Under the elbow of a welding robot, a bracket holds two passing cable bundles and offers the user a signal socket and an air coupling, both with M16 shanks and facing forward. It hangs from a level face with two M8 threads one behind the other, 43 mm apart; from the front one, the sockets belong 30 mm down, at 4 and 38 to the left, and the bundles, 14 and 12 mm thick, run upright 18 and 19 mm ahead, at 72 and 112 to the right, each held 64 down by a clip with one M5 screw. Cables may be tugged with 100 N. We need 300 a year, fit for spatter.

A level face above and forward-facing sockets below make an angle bracket: 5 mm mild steel, laser cut, bent once at 90° and powder coated. The top leg has two 9 mm holes. The front leg is cut to where things are. On the left it is short and has two 16.3 mm holes for the sockets; on the right it reaches lower and further out, for the clips.

Between the two, the sheet narrows to 34 mm. A tug of 100 N on the outer bundle, 90 mm from there, gives 9000 / (34 x 5² / 6) = 64 MPa, which mild steel bears easily. The clips' M5 threads are tapped through the sheet, with six turns each, so a fitter needs only one hand and no nut.

CAD program (build123d, mm):

```python
"""Apron. The bracket under the elbow that carries two harness clips and the user's sockets.

X points forward, Y to the left and Z up. The origin lies inside the elbow: the front M8 thread opens at (218, 0, -96), in the level face.
"""

import math
from dataclasses import dataclass, replace
from build123d import *

X = Vector(1, 0, 0)
Z = Vector(0, 0, 1)
PITCH = {3: 0.5, 4: 0.7, 5: 0.8, 6: 1, 8: 1.25, 10: 1.5, 12: 1.75, 16: 2}  # ISO 261 coarse
CLEARANCE = {3: 3.4, 4: 4.5, 5: 5.5, 6: 6.6, 8: 9, 10: 11, 12: 13.5, 16: 17.5}  # ISO 273 medium
COUNTERBORE = {3: 6.5, 4: 7.5, 5: 9.5, 6: 11, 8: 15, 10: 18, 12: 20, 16: 36}


@dataclass
class Holes:
    """Like holes, from their mouths inward against out. A thread is drawn plain, at its major diameter."""
    points: list
    out: Vector
    d: float
    depth: float
    through: bool = False
    thread: float = 0
    sunk: tuple = ()
    reamed: bool = False
    flat: bool = False
    fine: float = 0

    @property
    def pitch(self):
        return self.fine or PITCH[self.d]

    @property
    def drill(self):
        return round(self.d - self.pitch + 0.01, 1) if self.thread else self.d

    @property
    def places(self):
        return [Plane(Vector(p), z_dir=self.out).location for p in self.points]

    @property
    def reversed(self):
        return replace(self, points=[Vector(p) - self.out * self.depth for p in self.points], out=-self.out, sunk=())

    @property
    def spot_faces(self):
        return Holes(self.points, self.out, *self.sunk, flat=True)

    @property
    def profile(self):
        r, core = self.d / 2, self.drill / 2
        mouth = [(self.sunk[0] / 2, 0), (self.sunk[0] / 2, -self.sunk[1]), (r, -self.sunk[1])] if self.sunk else [(r, 0)]
        if self.through or self.flat:
            return [(0, 0), *mouth, (r, -self.depth), (0, -self.depth)]
        run_out = [(r, -self.thread), (core, -self.thread)] if self.thread else []
        return [(0, 0), *mouth, *run_out, (core, -self.depth), (0, -self.depth - 0.6 * core)]


@dataclass
class Bolts:
    """A screwed joint: points on the joint face, out toward the heads, and the grip under the heads."""
    points: list
    out: Vector
    size: int
    length: int
    grip: float
    sunk: float = 0
    head: str = "ISO4762"
    grade: str = ""

    def lifted(self, height):
        return [Vector(p) + self.out * height for p in self.points]

    @property
    def name(self):
        return f"{self.head} M{self.size}x{self.length} {self.grade}".strip()

    @property
    def seats(self):
        return [Plane(p, z_dir=self.out).location for p in self.lifted(self.grip)]

    @property
    def clear(self):
        sunk = (COUNTERBORE[self.size], self.sunk) if self.sunk else ()
        return Holes(self.lifted(self.grip + self.sunk), self.out, CLEARANCE[self.size], self.grip + self.sunk, True, sunk=sunk)

    @property
    def tapped(self):
        thread = math.ceil(self.length - self.grip + 1.6 * PITCH[self.size])
        return Holes(self.points, self.out, self.size, thread + math.ceil(2 * PITCH[self.size]), thread=thread)

    def tapped_through(self, wall):
        return Holes(self.points, self.out, self.size, wall, True, wall)


@dataclass
class Clip:
    """A cushioned P-clip: foot is the point of the face under its loop, and its screw lies toward along x up."""
    foot: tuple
    up: Vector
    along: Vector
    d: float
    screw: int = 10

    @property
    def centre(self):
        return Vector(self.foot) + self.up * (self.d / 2 + CLIP_BAND)

    @property
    def eye(self):
        return Vector(self.foot) + self.along.cross(self.up) * (self.d / 2 + CLIP_REACH)

    @property
    def place(self):
        return Plane(Vector(self.foot), x_dir=self.along.cross(self.up), z_dir=self.up).location

    @property
    def bolt(self):
        return Bolts([self.eye], self.up, 5, self.screw, CLIP_BAND)


CLIP_BAND = 2
CLIP_REACH = 8
ARM_BUNDLE_D = 14
USER_BUNDLE_D = 12
APRON_T = 5
NOSE_PAD = 100
APRON_BOLTS = Bolts([(x, 0, 4 - NOSE_PAD) for x in (175, 218)], -Z, 8, 16, APRON_T)
APRON_X = 250
APRON_CLIPS = [Clip((APRON_X - APRON_T, y, -160), -X, -Z, d, screw=8) for y, d in ((-72, ARM_BUNDLE_D), (-112, USER_BUNDLE_D))]
APRON_PORTS = {"user": (4, -126), "air": (38, -126)}
PORT_D = 16


def at_x(x):
    """Sketch plane across X: its coordinates are y and z, and it faces +X."""
    return Plane.YZ.offset(x)


def at_y(y):
    """Sketch plane across Y: its coordinates are x and z, and it faces -Y."""
    return Plane.XZ.offset(-y)


def at_z(z):
    return Plane.XY.offset(z)


def outline(corners):
    """A polygon through (u, v), rounded where a corner has a third number."""
    twice_area = sum(a[0] * b[1] - a[1] * b[0] for a, b in zip(corners, [*corners[1:], corners[0]]))
    with BuildSketch() as sketch:
        Polygon(*[c[:2] for c in corners][::1 if twice_area > 0 else -1], align=None)
        for corner in corners:
            if len(corner) > 2:
                fillet(sketch.vertices().sort_by_distance((*corner[:2], 0))[0], corner[2])
    return sketch.sketch


def oblong(u0, u1, v0, v1, radius=0):
    return outline([(u, v, radius) if radius else (u, v) for u, v in ((u0, v0), (u1, v0), (u1, v1), (u0, v1))])


def disc(u, v, d):
    with BuildSketch() as sketch:
        with Locations((u, v)):
            Circle(d / 2)
    return sketch.sketch


def turned(profile, axis=Z, centre=(0, 0, 0)):
    """A profile of (radius, station along the axis) revolved about an axis through centre."""
    radial = -Z if axis.X or axis.Y else X
    with BuildPart() as body:
        revolve(Plane(centre, x_dir=radial, z_dir=radial.cross(axis)) * outline(profile), Axis(centre, axis))
    return body.part


def cut(*features, shift=(0, 0, 0)):
    """Takes holes and bores out of the part being built."""
    tools = [(turned(feature.profile), feature.places) for feature in features]
    add([Pos(shift) * place * tool for tool, places in tools for place in places], mode=Mode.SUBTRACT)


def quarter_bend(plane, u, v, thickness, way_u, way_v, width):
    """A right-angled bend, inside radius one thickness, about (u, v) of a sketch plane."""
    quadrant = oblong(*sorted((u, u + way_u * 3 * thickness)), *sorted((v, v + way_v * 3 * thickness)))
    extrude(plane * ((disc(u, v, 4 * thickness) - disc(u, v, 2 * thickness)) & quadrant), width)


APRON_TOP, APRON_Y = APRON_BOLTS.points[0][2], (-22, 60)
APRON_CLIP_HOLES = [clip.bolt.tapped_through(APRON_T) for clip in APRON_CLIPS]

t, (y0, y1) = APRON_T, APRON_Y
top = APRON_TOP - 2 * t
face = [(y0, top), (y1, top), (y1, -146, 5), (-34, -146, 5), (-42, -192, 5), (-126, -192, 5), (-126, -112, 5), (y0, -112, 3)]
with BuildPart() as apron:
    extrude(at_z(APRON_TOP) * outline([(162, y0, 5), (APRON_X - 2 * t, y0), (APRON_X - 2 * t, y1), (226, y1, 5), (162, 20, 5)]), -t)
    quarter_bend(at_y(y1), APRON_X - 2 * t, top, t, 1, 1, y1 - y0)
    extrude(at_x(APRON_X) * outline(face), -t)
    cut(APRON_BOLTS.clear, *APRON_CLIP_HOLES, Holes([(APRON_X, *port) for port in APRON_PORTS.values()], X, PORT_D + 0.3, t, True))

result = apron.part
```
